Four sprung plungers carry the loose outer shell of a robotic mower and let it rise 10 mm when somebody lifts it; this is the plunger, 240,000 a year. Its tower's top is z 0: below that a guide 14 mm long has a bore of 8.3 mm at the top and 8.6 at the bottom, followed by 20 mm for a spring of 8.8 mm inside diameter, which presses down on a 12 mm washer held to the plunger's end at z −34 by a 3.9 x 13 screw. Above, a rubber column stands at z 3 and snaps over it, with a spherical socket 10.4 mm across centred at z 10.5 and a throat of 7.8 mm; in a collision it pushes sideways with 40 N, 33 mm up, in rain and dust.

It must slide in a plastic bore without grease for years, so it is acetal, injection moulded between two halves that part through the ball, since the ball couldn't be drawn out endways.

The stem is 8 mm, with 0.15 to 0.3 mm of clearance a side in the guide. A collar 14 mm wide and 3 mm high rests on the tower and gives the rubber column its foot. Above it a 7.6 mm neck leads to the 10.4 mm ball.

The worst case is a bump with the plunger raised 10 mm: at the tower's top the stem sees 40 x 43 / 49 = 35 MPa, which acetal stands for a short knock.

Core pins enter from both ends. The lower one makes the screw's pilot hole, 13 mm deep, and the upper one hollows the ball, the neck and half of the stem, so that the thick parts don't sink. A short solid web between them keeps the stem whole.

CAD program (build123d, mm):

```python
"""Post head. A plunger with the ball that the shell's grommet snaps over; z = 0 is the top of its tower."""

import math
from build123d import *

PILOT = 3.2
PLUNGER = 8
POST_GUIDE = 14
POST_SPRING = 20
BALL = 10.4
BALL_Z = 10.5


def tan(degrees):
    return math.tan(math.radians(degrees))


def outline(corners, z=0, grow=0):
    """The closed wire through corners (x, y, radius) at height z, grown outward."""
    points, count = [Vector(c[0], c[1], z) for c in corners], len(corners)
    sense = math.copysign(1, sum(points[k - 1].cross(points[k]).Z for k in range(count)))
    ways = [(points[k] - points[k - 1]).normalized() for k in range(count)]
    runs = []
    for k, corner in enumerate(corners):
        a, b = ways[k], ways[(k + 1) % count]
        out = Vector(a.Y + b.Y, -a.X - b.X) * (sense / (1 + a.dot(b)))
        point, turn = points[k] + out * grow, math.atan2(a.cross(b).Z * sense, a.dot(b))
        if len(corner) > 2 and corner[2] and abs(turn) > 1e-4:
            r = max(corner[2] + math.copysign(1, turn) * grow, 0.4)
            leg = r * math.tan(abs(turn) / 2)
            runs.append((point - a * leg, point + (b - a).normalized() * (r / math.cos(turn / 2) - r), point + b * leg))
        else:
            runs.append((point,))
    edges = []
    for run, following in zip(runs, runs[1:] + runs[:1]):
        edges += [Edge.make_three_point_arc(*run)] if len(run) > 1 else []
        edges.append(Edge.make_line(run[-1], following[0]))
    return Wire(edges)


def section(profile):
    """A sketch of corners (r, z, radius) in the XZ plane."""
    return Face(Plane.XZ * outline(profile))


def turned(profile, at=(0, 0, 0)):
    return Pos(*at) * Solid.revolve(section(profile), 360, Axis.Z)


def pin(x, y, z0, z1, d, draft=0):
    """A round of diameter d at z0 that narrows toward z1."""
    return turned([(0, z0), (d / 2, z0), (d / 2 - abs(z1 - z0) * tan(draft), z1), (0, z1)], (x, y, 0))


r, end = PLUNGER / 2, -POST_GUIDE - POST_SPRING
with BuildPart() as head:
    revolve(section([(0, end), (r - 0.4, end), (r, end + 0.6), (r, 0), (7, 0), (7, 3), (3.8, 3), (3.8, 9), (0, 9)]), Axis.Z)
    with Locations((0, 0, BALL_Z)):
        Sphere(BALL / 2)
    add([pin(0, 0, end, end + 13, PILOT, 0.5), pin(0, 0, 16, end + 15.5, 3.8, 0.6)], mode=Mode.SUBTRACT)

result = head.part
```
